This lid closes the front of a robot's base, over battery and electronics. Datum: the base's middle, y to the rear.

- Outline: base 610 x 880 mm, corners 90. A cabinet stands behind: front at y 85, sides at x ±290, corners 45. The 6 mm rear deck begins beside it at y 135; tops flush.
- Rim threads, M5: (±278, 72), (±278, −111), (±278, −300), (±99, −405). M4: (±294, 2), (±294, −214), (±294, −333), (±212, −413).
- Chassis nuts, M5: (±213, −110), (±213, −165), (±247, −10), (±247, −185). They sit under two flanges that bear the plate from x ±182 to ±256. Between the flanges it lies free behind the front rim, but for a bulkhead at y −99, whose top is 1 mm under it.
- Two 25 x 12 mm bars go under it, with M5 threads at (±99, −12) and (±99, −206).
- Tray nests need M8 at (±196, −110) and (±196, −165), and M6 clearance at (±252, −365); a tray stop needs M4 at (±148, 65.5).
- 500 N leans on it; 4 mm sag allowed.
- One person lifts it off.

The rear deck is 6 mm thick and the tops must be flush, so this one is 6 mm too. In 6061 it weighs about 5 kg, which one person lifts; steel would weigh 15.

The free span is 364 mm. A strip as wide as the 194 mm between the bars sags 500 x 364³ / (48 x 69,000 x 3,490) = 2.1 mm under the 500 N, even before the bars help, and the bulkhead catches it after 1 mm. Behind the rear bar only 96 mm of plate is left, and by the same sum such a strip alone would sag 4.2 mm, over the 4. But it is one with the plate before it. A wide plate that rests on two sides and is pressed in the middle of its free edge sags 0.061 x force x span² / D, where D = 69,000 x 6³ / (12 x (1 − 0.33²)) = 1,390,000 N mm. That makes 0.061 x 500 x 364² / 1,390,000 = 2.9 mm without the bars, within the 4.

Its rear edge follows the cabinet's foot with a gap of 0.5 mm, and two narrow tongues run back along the sides to the rear deck. They are only 14.5 mm wide, so the lid must be handled with care when it is off.

The twenty M5 screws are countersunk, so that trays slide over them. The eight M4 screws at the rim have plain holes. The threads for nests and stop are cut straight into the plate. Those for the nests lie over the chassis flanges, so their screws may enter the plate by 6 mm at most; longer ones push the lid up.

The laser cuts the outline; holes are then drilled, countersunk and tapped.

CAD program (CadQuery, mm):

```python
"""Front deck. Comes off for the battery and the electronics, while the cabinet stands.

The origin lies on the floor under the base's middle; the plate's top is at z = 290.
"""

import cadquery as cq

BASE_L, BASE_W, BASE_R = 880, 610, 90
DECK_Z, DECK_T = 290, 6
UNDER_DECK = DECK_Z - DECK_T
CAB_W, CAB_D, CAB_R, CAB_Y = 580, 300, 45, 235
DECK_GAP = 1
STOP_X = 131
STOP_Y = -19.5
CLEAR = {2: 2.4, 3: 3.4, 4: 4.5, 5: 5.5, 6: 6.6, 8: 9, 10: 11}  # ISO 273
SUNK = 2.24  # head of ISO 10642, in diameters
SIDES = (1, -1)


def mirrored(points):
    return [(s * x, y) for x, y in points for s in SIDES]


RING_SUNK = mirrored([(278, 72), (278, -111), (278, -300), (99, -405), (99, 415)])
RING_BUTTON = mirrored([(294, 2), (294, -214), (294, -333), (212, -413)])
WALL_SUNK = mirrored([(213, -110), (213, -165), (247, -10), (247, -185)])
STIFFENER_X, STIFFENER_ROWS = 99, (-12, -206)
DECK_TAPPED, DECK_PLAIN = mirrored([(196, -110), (196, -165)]), mirrored([(252, -365)])  # fixing points for tray nests
STOP_SCREWS = mirrored([(STOP_X + 17, STOP_Y)])
CAB_FRONT = CAB_Y - CAB_D / 2


def deck(inset):
    """The two decks part along the foot of the cabinet."""
    x, y, joint = CAB_W / 2 - inset, CAB_FRONT + inset, CAB_FRONT + CAB_R + 5 + inset
    half = [(x, y), (x, joint), (BASE_W, joint), (BASE_W, BASE_L)]
    base = cq.Workplane("XY", origin=(0, 0, UNDER_DECK))
    behind = (
        base.polyline(half + [(-px, py) for px, py in half[::-1]])
        .close()
        .extrude(DECK_T)
        .edges("|Z")
        .edges("<Y")
        .fillet(CAB_R - inset)
    )
    return base.rect(BASE_W, BASE_L).extrude(DECK_T).edges("|Z").fillet(BASE_R).cut(behind)


FRONT_SUNK = [p for p in RING_SUNK if p[1] < CAB_FRONT]
STIFFENER_SCREWS = mirrored([(STIFFENER_X, y) for y in STIFFENER_ROWS])

plate = (
    deck(-DECK_GAP / 2)
    .faces(">Z")
    .workplane(origin=(0, 0, DECK_Z))
    .pushPoints(FRONT_SUNK + WALL_SUNK + STIFFENER_SCREWS)
    .cskHole(CLEAR[5], SUNK * 5, 90)
    .pushPoints(RING_BUTTON)
    .hole(CLEAR[4])
    .pushPoints(DECK_TAPPED)
    .hole(8)
    .pushPoints(DECK_PLAIN)
    .hole(CLEAR[6])
    .pushPoints([(x, CAB_FRONT + y) for x, y in STOP_SCREWS])
    .hole(4)
)

result = plate
```
